The cover closes a small quadcopter's body from above and holds its four folding arms down. Axes: X forward, Y left, Z up from the ground, in mm.

- Arm barrels turn at (19, ±23.3), top z 45.5, and (−47, ±21), top z 22. Each has a 3.7 bore for a pivot.
- Below each barrel the lower shell has a spigot with a centring recess, floor at z 38.6 in front and 14.1 behind. Screws 1.7 × 8 come up through it, tips at z 45.5 and 21. Two more screws, seated at z 37.6, stand at (54, ±16).
- The front necks, z 37.5 to 45.5, swing from 58° off X to 180° and must stop at both ends.
- A button, 9.4 across with an 11.6 flange whose top is at z 48.1, moves at (8, 0).
- The tail needs a pack mouth 26.5 wide below z 31, and a 3 mm lamp at z 34.5.
- A separate insert fills the nose, x 56.9 to 60.9, and needs a stop behind it.
- Folded blades pass over x −59 to −8 at z 51.5.
- Worst load: a hard landing pushes a front arm up with 5.6 N, 82 from its hinge.
- 300,000 a year.

Holding four arms down without clamping them is the main task. From the cover hang four posts, 3.4 mm across near the tip, whose tapered noses stand in the shell's recesses. The screws bite about 6.9 mm into them and pull post against shell, so the barrels keep 0.22 mm of end play: 0.12 under the cover's ribs and 0.1 over the shell's shoulder. The posts are cored up to the skin, which limits sink marks on the outside.

ABS, injection moulded, gives a 1.15 mm skin and posts that take self-tapping screws. The crown stays under the folded blades. Openings in the rim follow the front necks at both ends of their swing and so stop the arms; their edges lean 3° where the mould halves meet.

Round the button the hole is 9.8 mm, with a collar inside. Its seat is at z 48.5, 0.4 mm above the flange, so the cover never presses the button. Ribs round the posts keep the barrels down, because the skin lies above them.

The model, in build123d:

```python
"""Top cover."""

import math
from collections import namedtuple
from functools import cache
from build123d import *

SKIN = 1.15
RIB = 1.0
DRAFT, FINE_DRAFT = 1.0, 0.6  # degrees: skins; ribs, bosses and bores
CORNER, ROOT = 0.5, 0.3  # inside radii: between walls; at the roots of small ribs and bosses
SHUT_OFF = 3  # degrees: the edges of gaps and notches, beside which the mould's halves shut on each other
SIDES = (1, -1)  # left, right
Screw = namedtuple("Screw", "d head height pilot clear seat boss")
LARGE = Screw(1.7, 3.2, 1.41, 1.35, 1.9, 3.6, 4.0)
NOSE = 61
TAIL = -61
SPINE = ((TAIL, 41), (-20, 47.3), (27, 50.6), (NOSE, 48))  # x, z along the crown
CAMBER = 700  # the crown falls by y * y / CAMBER
COVER_ROWS = (  # x, half width, the edge's drop and run, its fullness (0.5 a bevel, 1 a round); one run of rows between creases
    ((TAIL, 12, 1.2, 1.2, 1), (-53.5, 12.5, 1.2, 1.2, 1)),
    ((-53.5, 12.5, 1.2, 1.2, 1), (-50.3, 17.3, 4.6, 3.4, 0.6)),
    ((-50.3, 17.3, 4.6, 3.4, 0.6), (-35, 19.4, 4.2, 3.4, 0.6), (-20, 20.7, 3.4, 3.2, 0.6), (-6, 21.2, 2.8, 3, 0.6), (8, 21.3, 2.4, 2.7, 0.6)),
    ((8, 21.3, 2.4, 2.7, 0.6), (14, 28.2, 3.3, 4.2, 0.95)),
    ((14, 28.2, 3.3, 4.2, 0.95), (30, 27.7, 3.7, 4.3, 0.95), (46, 27.1, 4.1, 4.3, 0.95), (NOSE, 26.6, 4.3, 4.4, 0.95)),
)
HIP_SEAM, WAIST_SEAM, HINGE_SEAM, NOSE_SEAM, TAIL_SEAM = 22.6, 34.5, 37, 41.2, 31
HIP_RAKE = ((-60.7, 29.5), (-57.2, HIP_SEAM))  # the hips' skirts rise to the tail
SEAM = ((-80, HIP_RAKE[0][1]), *HIP_RAKE, (-35, HIP_SEAM), (-33.5, 28), (-31.5, 30), (-26, 30), (-24, WAIST_SEAM), (9.5, WAIST_SEAM), (10.5, HINGE_SEAM), (20, HINGE_SEAM), (22, NOSE_SEAM), (80, NOSE_SEAM))
HIP = ((-28, 14), (-33, 19.7), (-39.5, 25.6), (-53, 25.7), (-57, 21.6), (-60.5, 16.5))  # fairing over the rear hinges, left half
HIP_EDGE, HIP_TOP = 30.6, 32.4
HIP_SCOOP = ((-56.5, 14.2), (-54, 14.2), (-50.6, 19.4), (-49, 20.2), (-39, 20.2), (-38.2, 21.2), (-40.5, 21.9), (-51.3, 21.9), (-54, 19.1), (-56.5, 15.3))
BUTTON_AT = (8, 0)
BUTTON_D = 9.4
BUTTON_SEAT = 48.5
NOSE_SCREW, NOSE_SCREW_SEAT = (54, 16), 37.6
Arm = namedtuple("Arm", "hinge floor heading fold reach offset root neck inner outer")
FRONT = Arm((19, 23.3), 34, 58, 122, 77.8, 4.4, -62, (3.5, 11.5), ((-64, 4.8, 6), (-77, 8.5)), ((-67, -4.7, 8), (-80, 1)))
REAR = Arm((-47, 21), 8, 111, -111, 71, 5.5, -54.5, (5, 14), ((-59.5, 4.8, 8), (-69.4, 9.3)), ((-64, -4.7, 14), (-73.6, 2.3)))
ARM_ROOT = (4.8, 14.4)
SPIGOT_H = 1.6
PIVOT_PLAY = 0.1
PIVOT_D = 3.4
HINGE_RIBS = {FRONT: (20, 75, 130), REAR: (45, 110, 175)}
PACK_W = 26
TAIL_LAMP_Z = 34.5


def slope(degrees):
    return math.tan(math.radians(degrees))


def polar(r, degrees, about=(0, 0)):
    return about[0] + r * math.cos(math.radians(degrees)), about[1] + r * math.sin(math.radians(degrees))


def rect(x0, x1, y0, y1, r=0):
    return [(x0, y0, r), (x1, y0, r), (x1, y1, r), (x0, y1, r)]


def pad(at, length, width, r=0):
    return rect(at[0] - length / 2, at[0] + length / 2, at[1] - width / 2, at[1] + width / 2, r)


def strip(a, b, width=RIB):
    n = (Vector(b) - Vector(a)).normalized().rotate(Axis.Z, 90) * (width / 2)
    return [(p[0] + k * n.X, p[1] + k * n.Y) for p, k in ((a, -1), (b, -1), (b, 1), (a, 1))]


def sided(points, side):
    return [(p[0], side * p[1], *p[2:]) for p in points]


def both(half):
    return [*half, *sided(half, -1)[::-1]]


def outline(points, z=0, inset=0):
    """The closed line through corners (x, y) or (x, y, radius) at height z, moved in by inset."""
    at = [Vector(p[0], p[1], z) for p in points]
    turn = math.copysign(1, sum(a.cross(b).Z for a, b in zip(at, at[1:] + at[:1])))
    edges, ends = [], []
    for k, p in enumerate(points):
        a, b = (at[k] - at[k - 1]).normalized(), (at[(k + 1) % len(at)] - at[k]).normalized()
        corner = at[k] + Vector(0, 0, turn).cross(a + b) * (inset / (1 + a.dot(b)))
        if len(p) > 2 and p[2]:
            r, half = max(p[2] - inset * math.copysign(1, turn * a.cross(b).Z), 0.1), math.acos(a.dot(b)) / 2
            ends.append((corner - a * r * math.tan(half), corner + b * r * math.tan(half)))
            edges.append(Edge.make_three_point_arc(ends[-1][0], corner + (b - a).normalized() * r * (1 / math.cos(half) - 1), ends[-1][1]))
        else:
            ends.append((corner, corner))
            edges.append(None)
    lines = [Edge.make_line(ends[k - 1][1], ends[k][0]) for k in range(len(ends))]
    return Wire([e for pair in zip(lines, edges) for e in pair if e])


class Prism(BasePartObject):
    """An outline, true to size at z0, that narrows by its draft toward z1 (or ends as the outline 'to')."""

    def __init__(self, points, z0, z1, draft=FINE_DRAFT, inset=0, to=None, on=Plane.XY, mode=Mode.ADD):
        first = outline(points, z0, inset)
        if to or draft:
            solid = Solid.make_loft([first, outline(to, z1, inset) if to else outline(points, z1, inset + abs(z1 - z0) * slope(draft))], ruled=True)
        else:
            solid = Solid.extrude(Face(first), (0, 0, z1 - z0))
        super().__init__(Part() + solid.moved(on.location), mode=mode)


class Post(BasePartObject):
    """A round boss, pin or hole, d across at z0, that narrows by its draft toward z1."""

    def __init__(self, at, d, z0, z1, draft=FINE_DRAFT, on=Plane.XY, mode=Mode.ADD):
        foot, h = Plane((at[0], at[1], z0), z_dir=(0, 0, z1 - z0)), abs(z1 - z0)
        solid = Solid.make_cone(d / 2, d / 2 - h * slope(draft), h, foot) if draft else Solid.make_cylinder(d / 2, h, foot)
        super().__init__(Part() + solid.moved(on.location), mode=mode)


class Web(Prism):
    """A side view (x, z) carried across from y0 to y1."""

    def __init__(self, profile, y0=-40, y1=40, inset=0, mode=Mode.ADD):
        super().__init__(profile, -y0, -y1, 0, inset, on=Plane.XZ, mode=mode)


CUT = Mode.SUBTRACT


def pilot_hole(at, screw, mouth, floor):
    Post(at, screw.pilot + abs(floor - mouth) * slope(FINE_DRAFT), mouth, floor, mode=CUT)
    Post(at, screw.d + 0.2, mouth, mouth + math.copysign(0.25, floor - mouth), 45, mode=CUT)


def round_inside(builder, where, radius=CORNER, longer=2):
    """Rounds the long inside corners whose middles lie where(x, y, z)."""
    fillet([e for e in builder.edges() if e.length > longer and where(*(e @ 0.5)) and e.is_interior], radius)


def near(a, b):
    return abs(a - b) < 0.02


def hand(arm, side):
    """1 if the arm is the piece as drawn, -1 if it is its mirror."""
    return side if arm.fold > 0 else -side


def hinge(arm, side=1):
    return arm.hinge[0], side * arm.hinge[1]


def arm_place(arm, side, folded=False):
    return Pos(*hinge(arm, side), arm.floor) * Rot(0, 0, side * (arm.heading + folded * arm.fold)) * Pos(arm.reach, -hand(arm, side) * arm.offset)


def arm_point(arm, side, x, y, z=0, folded=False):
    return tuple((arm_place(arm, side, folded) * Pos(x, hand(arm, side) * y, z)).position)


def neck_sweep(arm, side):
    """The gap in the cover that the neck swings through: its edges are the open and the folded stop."""
    edge = lambda points, folded: [(*arm_point(arm, side, p[0], p[1], folded=folded)[:2], *p[2:]) for p in points]
    far = [polar(45, side * (arm.heading + arm.fold * k / 3), hinge(arm, side)) for k in (1, 2)]
    return [*edge([*arm.outer[::-1], (-45, -ARM_ROOT[0])], False), *far, *edge([(-45, ARM_ROOT[0] + 0.15), *arm.inner], True)]


def neck_z(arm):
    return arm.floor + arm.neck[0], arm.floor + arm.neck[1]


def pivot_tip(arm):
    return neck_z(arm)[0] + SPIGOT_H - 0.5


def crown(x):
    return sum(z * math.prod((x - u) / (v - u) for u, _ in SPINE if u != v) for v, z in SPINE)


def cover_section(x, half, drop, run, full, inset=0, foot=20):
    """Skirts, edges and crown across the top cover."""
    shift, lean = inset * (1 if x == TAIL else 0 if x == NOSE else 0.5), slope(DRAFT) * (x == TAIL)
    x, y = x + shift, half - run - 0.35 * inset
    at = lambda y, z: (x + lean * (z - TAIL_SEAM), y, z)
    top, low = crown(x) - y * y / CAMBER - inset, crown(x) - (half - run) ** 2 / CAMBER - drop - 0.35 * inset
    half -= inset
    left = [at(half + (low - foot) * slope(DRAFT), foot), at(half, low), at(y + full * (half - y) - 0.03, low + full * (top - low)), at(y, top)]
    right = sided(left, -1)
    return Wire([Edge.make_line(right[0], left[0]), Edge.make_line(*left[:2]), Edge.make_bezier(*left[1:]), Edge.make_bezier(left[3], at(0, top + 2 * y * y / CAMBER), right[3]), Edge.make_bezier(*right[:0:-1]), Edge.make_line(right[1], right[0])])


@cache
def cover_body(inset=0):
    """The top cover's solid form, or the room that lies inset within it."""
    with BuildPart() as body:
        add([Solid.make_loft([cover_section(*row, inset, 20 - inset) for row in rows], ruled=len(rows) == 2) for rows in COVER_ROWS])
        Prism(both(HIP), HIP_EDGE - 0.6 * inset, 19 - inset, -DRAFT, inset + 0.15)
        Prism(both(HIP), HIP_EDGE - 0.6 * inset, HIP_TOP - 1.45 * inset, 60, inset + 0.15)
    return body.part


def under_seam():
    return [*SEAM, (80, -30), (-80, -30)]


def cover_gaps():
    """What is open below the top cover's rim: the front arms' sweep, the pack's mouth and the tail lamp."""
    gaps = [Prism(neck_sweep(FRONT, side), neck_z(FRONT)[1] + PIVOT_PLAY, FRONT.floor - SKIN, -SHUT_OFF, (FRONT.neck[1] - SKIN) * slope(DRAFT) - 0.02, mode=Mode.PRIVATE) for side in SIDES]
    gaps.append(Prism(rect(-80, -52.5, -PACK_W / 2 - 0.25, PACK_W / 2 + 0.25), TAIL_SEAM, 15, -SHUT_OFF, mode=Mode.PRIVATE))
    top, foot = TAIL_LAMP_Z + 1.6, 1.52 + 7 * slope(SHUT_OFF)
    gaps.append(Prism([(-foot, top - 7), (foot, top - 7), (1.52, top, 1.55), (-1.52, top, 1.55)], -80, -58, 0, on=Plane.YZ, mode=Mode.PRIVATE))
    return gaps


def hinge_ribs(arm, side, top, mode):
    """Ribs round a hinge's post, which keep the barrel down."""
    for turn in HINGE_RIBS[arm]:
        Prism(strip(hinge(arm, side), polar(3.9 if turn > 150 else 5.2, side * turn, hinge(arm, side))), neck_z(arm)[1] + PIVOT_PLAY + 0.02, top, -FINE_DRAFT, mode=mode)


def on(body, *points):
    return [(body, p) for p in points]


with BuildPart() as room:
    add(cover_body(SKIN))
    Post(BUTTON_AT, BUTTON_D + 4.6, BUTTON_SEAT - 2, 53, -FINE_DRAFT, mode=CUT)  # collar round the button
    for side in SIDES:
        for arm in (FRONT, REAR):  # hinge posts
            Post(hinge(arm, side), PIVOT_D + 0.3, neck_z(arm)[1] + PIVOT_PLAY + 0.02, 53, -FINE_DRAFT, mode=CUT)
            hinge_ribs(arm, side, 53, CUT)
        Post(sided([NOSE_SCREW], side)[0], LARGE.boss - 0.2, NOSE_SCREW_SEAT + 1.35, 53, -FINE_DRAFT, mode=CUT)
        Prism(sided(rect(HIP_RAKE[1][0] + 0.2, HIP_RAKE[1][0] + 0.2 + RIB, PACK_W / 2, 23), side), 19, HIP_TOP, -FINE_DRAFT, mode=CUT)  # shuts the hip behind the hinge
        Prism(pad((54.7, side * 8), 4, RIB), 42, 53, -FINE_DRAFT, mode=CUT)  # backs the nose insert
with BuildPart() as cover:
    add(cover_body())
    Web(under_seam(), mode=CUT)
    add(cover_gaps(), mode=CUT)
    with BuildPart(mode=Mode.PRIVATE) as posts:
        for side in SIDES:
            for arm in (FRONT, REAR):
                Post(hinge(arm, side), PIVOT_D, pivot_tip(arm) + 0.7, neck_z(arm)[1] + 1, -FINE_DRAFT)
                Post(hinge(arm, side), PIVOT_D, pivot_tip(arm) + 0.7, pivot_tip(arm), 25)  # its nose finds the barrel's bore
            hinge_ribs(REAR, side, HIP_SEAM, Mode.ADD)
            Post(sided([NOSE_SCREW], side)[0], LARGE.boss - 0.2, NOSE_SCREW_SEAT + 1.35, 44, -FINE_DRAFT)
    add(room.part, mode=CUT)
    add(posts.part)
    Post(BUTTON_AT, BUTTON_D + 0.4, BUTTON_SEAT, 53, 0, mode=CUT)
    Post(BUTTON_AT, BUTTON_D + 1.4, BUTTON_SEAT, BUTTON_SEAT + 0.6, 45, mode=CUT)
    Post(BUTTON_AT, BUTTON_D + 2.6, BUTTON_SEAT, 40, -FINE_DRAFT, mode=CUT)
    for side in SIDES:
        for arm, floor in ((FRONT, 48.3), (REAR, 30.3)):  # cored up to the skin
            pilot_hole(hinge(arm, side), LARGE, pivot_tip(arm), floor)
        pilot_hole(sided([NOSE_SCREW], side)[0], LARGE, NOSE_SCREW_SEAT + 1.35, 46.5)
        Prism(sided(HIP_SCOOP, side), HIP_TOP - 0.45, HIP_TOP + 0.3, -10, mode=CUT)
    round_inside(cover, lambda x, y, z: TAIL + 1 < x < TAIL + 1.5 and z > TAIL_LAMP_Z and 5 < abs(y) < 11.2, longer=5)  # inside the tail wall
    round_inside(cover, lambda x, y, z: near(z, HIP_TOP) and abs(y) < 20, longer=1)  # where the hips meet the flanks
    round_inside(cover, lambda x, y, z: z > BUTTON_SEAT - 0.2 and 6.9 < math.dist((x, y), BUTTON_AT) < 7.2, ROOT)  # outside and inside the button's collar
    round_inside(cover, lambda x, y, z: near(z, BUTTON_SEAT) and 5.8 < math.dist((x, y), BUTTON_AT) < 6.2, ROOT)
    round_inside(cover, lambda x, y, z: z > 47 and (1.8 < math.dist((x, abs(y)), NOSE_SCREW) < 2.2 or 54 < x < 55 and abs(y) < 9), ROOT)  # posts and ribs in the nose
    round_inside(cover, lambda x, y, z: z > 48.5 and math.dist((x, abs(y)), FRONT.hinge) < 2.1, longer=5)
    round_inside(cover, lambda x, y, z: 26 < z < 27 and (-50 < x < -44 or -57.5 < x < -56.8), ROOT, longer=5)  # posts, ribs and roofs in the hips
    round_inside(cover, lambda x, y, z: 29.5 < z < 31 and (-57.5 < x < -55 and abs(y) > 14 or -38 < x < -36), longer=3)

result = cover.part
```
